- Job: carry the two hinges of a top-hung door under the thin roof of a machine's hood.
- Datum: the hinge axis and the middle of the machine.
- Roof: 1.5 mm steel, underside 4.5 mm below the axis. It is notched for the hinges as far as 4.2 mm behind the axis.
- Hood sides: inner faces 697 mm apart, steel, able to take the ends.
- Hinges: centred 156 mm to each side. Each fixed leaf has two M4 holes, 8 mm to either side of its centre and 16 mm behind the axis. The leaf's crank can be ordered to suit.
- A lamp under the roof begins 40 mm behind the axis.
- The door's earth wire needs an M4 stud between the hinges.
- Load: gas springs push each hinge upward with up to 140 N when the door is shut.
- Air to 45 °C with solvent vapour. 100 a year.

The roof sheet is too thin to take the hinges alone, so the load has to run out to the hood's sides. With 140 N at each hinge, 192.5 mm from the ends, the bending moment is 27,000 N mm. A flat strip 29.5 x 3 mm would see about 610 MPa. Turning down a 22 mm leg at the rear raises the section modulus to about 370 mm³, and the stress falls to 73 MPa.

So the rail is an angle of 3 mm DC01, laser cut with one bend, welded to roof and sides and powder coated with them. It starts 4.5 mm behind the axis, just clear of the roof's notches, and ends at 34 mm, ahead of the lamp.

Four 4 mm holes take pressed-in M4 studs for the hinges, so only nuts are handled from below. A fifth, 80 mm from the middle, takes the earth stud. All five threads are masked from the powder, so that the nuts run on, and round the earth stud the steel is masked too, so that the wire's tag meets bare metal.

The part in build123d (millimetres):

```python
"""Hinge rail. x runs from the machine's middle, y to the rear and z up; the hinge axis lies at y = 72, z = 723."""

from build123d import *

UP = (0, 0, 1)
HANGING = (Align.CENTER, Align.CENTER, Align.MAX)
BOTH = (-1, 1)
SHEET = 1.5  # the hood's roof and sides
WIDTH = 700
HALF = WIDTH / 2
INSIDE = HALF - SHEET
ROOF = 720
RAIL_BOND = (80, 88)
HINGE_X = 156
HINGE_Y = 72
HINGE_STUD_X = 8
HINGE_STUD_Y = 16
HINGE_RAIL_T, HINGE_RAIL_Y, HINGE_RAIL_H = 3, (76.5, 106), 22
HINGE_STUDS = [a * HINGE_X + b * HINGE_STUD_X for a in BOTH for b in BOTH]


def at(way, *points, x=None):
    """Places at these points, with z along way."""
    return [Location(Plane(origin=p, x_dir=x, z_dir=way)) for p in points]


def folded(plane, corners, wall=SHEET, radii=None):
    """The section of a bent sheet. The metal lies to the left of the corners; a bend's inside radius is one wall, or as radii says."""
    points = [Vector(*c) for c in corners]
    ways = [(b - a).normalized() for a, b in zip(points, points[1:])]
    lefts = [Vector(-w.Y, w.X) for w in ways]
    inner = [p + (a + b) * (wall / (1 + a.dot(b))) for p, a, b in zip(points, lefts[:1] + lefts, lefts + lefts[-1:])]
    with BuildSketch(plane) as section:
        Polygon(*points, *inner[::-1], align=None)
        for k in range(1, len(points) - 1):
            radius, outward = (radii or {}).get(k, wall), ways[k - 1].cross(ways[k]).Z > 0
            fillet(section.vertices().sort_by_distance(points[k])[0], radius + wall * outward)
            fillet(section.vertices().sort_by_distance(inner[k])[0], radius + wall * (not outward))
    return section.sketch


def drilled(diameter, depth, way, *points):
    """Holes that open toward way."""
    with Locations(*at(way, *points)):
        Cylinder(diameter / 2, depth, align=HANGING, mode=Mode.SUBTRACT)


RAIL_STUDS, DOOR_STUDS = ([(x, HINGE_Y + b * HINGE_STUD_Y) for x in HINGE_STUDS] for b in (1, -1))

(front, rear), top = HINGE_RAIL_Y, ROOF - SHEET
with BuildPart() as rail:
    extrude(folded(Plane.YZ, [(rear, top - HINGE_RAIL_H), (rear, top), (front, top)], HINGE_RAIL_T), INSIDE, both=True)
    drilled(4, HINGE_RAIL_T, UP, *[(x, y, top) for x, y in (*RAIL_STUDS, RAIL_BOND)])

result = rail.part
```
